We need the left front foot of a 70 g toy quadcopter that lands on floors and carpet. Measure x aft from the nose rotor's axis, y to the right of the centre plane and z up from the floor.

The belly offers a flat seat facing down at z 17.3. In it are two blind holes, 2.0 mm across and 2.9 mm deep, at x 20.0 and 23.4, y −28.3, and a pilot hole for a 1.7 × 6 mm thread-forming screw at x 21.7, y −24.7. The nose propeller sweeps a 55 mm circle about x 0, y 0, between z 12 and 22; stay clear of it.

The foot should reach the floor at least 30 mm left of centre and run back to about x 40, because the only other support behind is a single heel. It carries 0.25 N at rest, and may take a 1 m fall alone, 0.7 J. Yearly need: 100,000.

A foot this slender has to spring back after a bad landing, so I mould it in a polyurethane elastomer, TPU of about 55 Shore D. Nylon, PA6, would do so from a drop of about 3 cm, not from 1 m: when moist it yields near 45 MPa, which the leg's two bars reach at about 44 N, with 0.02 J taken up against 0.7 J. A somewhat thicker leg is no cure, since the whole foot, about 550 mm³, would hold only 0.55 J even if all of it were strained to yield. In TPU the leg can fold flat and spring back. It turns by 73°, or 1.27 rad, over bars 11 mm long, which strains their faces, 0.95 mm from the middle, by 11% on average and perhaps 22% where they bend most; the elastomer returns from that with little set. With a stiffness of about 150 MPa the leg folds at some 5 N, 20 times its load at rest. Over 12 mm that takes up only 0.06 J. Most of the blow then passes to the aircraft, and in a nearly level fall the nose propeller, which hangs lower than the belly, meets the floor first. So the 1 m fall has still to be tried on the whole aircraft, and that propeller and its motor checked afterwards, as well as whether the soft fork has stayed under its screw's head. I ask the designer of the right foot to use the same TPU, so that both sides give alike.

A round rail, 2.4 mm thick, lies on the floor at y −33.2 and ends at x 39.5. Its front end curves up so that it slides over carpet instead of digging in. One trapezoidal leg, 2 mm thick along y and 1.9 mm square to its face, leans inward by 17° to reach the seat from the wider stance. It is 22.8 mm long at the rail and narrows toward the top. A window leaves bars about 3 mm wide, which saves mass and keeps the section thin for moulding.

Two 1.8 mm pegs with chamfered tips enter the belly's holes with 0.2 mm of play and stop the skid from turning. Beside them a flat fork, 2.3 mm thick, lies under the seat and takes the screw in an open slot.

The part in FreeCAD (millimetres):

```python
"""Left skid, moulded in TPU of about 55 Shore D: the leg folds in a hard landing and springs back."""

import FreeCAD as App
import Part
from FreeCAD import Vector
from math import atan2, degrees, radians, tan

DRAFT = tan(radians(0.6))  # on ribs
CLEARANCE = 1.9
RAIL_D, RAIL_Y, LEG_LEAN, LEG_THICK = 2.4, 33.2, 17, 2
RAIL = [(39.5, 0), (-4, 0), (-13.7, 4.3)]  # x, and height in the leg's plane
LEG = [(9.2, 0), (32, 0), (25.4, 18.4), (18, 18.4)]
LEG_WINDOW = [(13.6, 2.4), (28.2, 2.4), (24.1, 13.6), (19.1, 13.6)]
SKID_SEAT = (21.7, 28.3, 17.3)
SKID_PEG_D, SKID_PEG_LENGTH, SKID_PEG_PITCH = 1.8, 2.6, 3.4
FORK_WIDTH, FORK_THICK, FORK_REACH = 4.4, 2.3, 3.6  # a fork beside the pegs takes the screw


def outline(points):
    """The face inside a run of points, closed by straight lines."""
    corners = [Vector(x, y, 0) for x, y in points]
    return Part.Face(Part.makePolygon(corners + corners[:1]))


def block(x, y, length, width, z0, z1, draft=DRAFT):
    """A rib or pad, length x width at z0, that widens toward z1 by its draft."""
    grow = draft * abs(z1 - z0)
    wires = []
    for z, more in ((z0, 0), (z1, grow)):
        dx, dy = length / 2 + more, width / 2 + more
        corners = [Vector(x - dx, y - dy, z), Vector(x + dx, y - dy, z), Vector(x + dx, y + dy, z), Vector(x - dx, y + dy, z)]
        wires.append(Part.makePolygon(corners + corners[:1]))
    return Part.makeLoft(wires, True, True)


def peg_places(x, y, z, pitch):
    return [(x + dx, y, z) for dx in (-pitch / 2, pitch / 2)]


def skid_peg(x, y, z):
    """A peg with a lead-in, standing on z."""
    peg = Part.makeCylinder(SKID_PEG_D / 2, SKID_PEG_LENGTH + 0.1, Vector(x, y, z - 0.1))
    top = [e for e in peg.Edges if e.CenterOfMass.z > z + SKID_PEG_LENGTH - 0.01]
    return peg.makeChamfer(0.3, top)


def fork(reach):
    """A lug that runs along +y under z = 0, slotted for a screw at y = reach."""
    tip = reach + 1.8
    lug = block(0, FORK_THICK / 2, FORK_WIDTH, FORK_THICK, 0, tip, -DRAFT)
    lug = lug.cut(block(0, 0, CLEARANCE, 3 * FORK_THICK, reach, tip + 1))
    lug = lug.cut(Part.makeCylinder(CLEARANCE / 2 - 0.02, 4 * FORK_THICK, Vector(0, -2 * FORK_THICK, reach), Vector(0, 1, 0)))
    return lug.removeSplitter().rotated(Vector(0, 0, 0), Vector(1, 0, 0), -90)


LEG_PLANE = App.Placement(Vector(0, -RAIL_Y, RAIL_D / 2), App.Rotation(Vector(1, 0, 0), 90 - LEG_LEAN))


def make_rail():
    """A straight runner with a rounded tail, bent up at the nose to a ball."""
    (tail, _), (bend_x, _), (nose_x, nose_h) = RAIL
    straight = Part.makeCylinder(RAIL_D / 2, tail - bend_x, Vector(bend_x, 0, 0), Vector(1, 0, 0))
    straight = straight.makeFillet(0.9, [e for e in straight.Edges if e.CenterOfMass.x > tail - 0.01])

    # the bend is tangent to the straight and ends at the nose
    run = bend_x - nose_x
    radius = (run ** 2 + nose_h ** 2) / (2 * nose_h)
    angle = degrees(2 * atan2(nose_h, run))
    section = Part.Face(Part.Wire(Part.Circle(Vector(bend_x, 0, 0), Vector(1, 0, 0), RAIL_D / 2).toShape()))
    bend = section.revolve(Vector(bend_x, radius, 0), Vector(0, 0, -1), angle)

    rail = straight.fuse(bend).transformed(LEG_PLANE.toMatrix())
    ball = Part.makeSphere(RAIL_D / 2 + 0.1, LEG_PLANE.multVec(Vector(nose_x, nose_h, 0)))
    return rail.fuse(ball).removeSplitter()


def make_leg(z):
    """The leaning leg with its window, cut off level at z."""
    # offset in and back out to round the window's corners
    window = outline(LEG_WINDOW).makeOffset2D(-1.5).makeOffset2D(1.5)
    face = outline(LEG).cut(window).Faces[0].transformed(LEG_PLANE.toMatrix())
    leg = face.translated(Vector(0, -LEG_THICK / 2, 0)).extrude(Vector(0, LEG_THICK, 0))
    # the long edges up both sides
    leg = leg.makeFillet(0.6, [e for e in leg.Edges if e.BoundBox.ZLength > 15])
    return leg.cut(Part.makeBox(40, 20, 10, Vector(0, -40, z)))


def make_left_skid():
    x, y, z = SKID_SEAT
    lug = fork(FORK_REACH).translated(Vector(x, -y, z))
    pegs = [skid_peg(*place) for place in peg_places(x, -y, z, SKID_PEG_PITCH)]
    return make_rail().multiFuse([make_leg(z), lug] + pegs).removeSplitter()


result = make_left_skid()
Part.show(result)
```
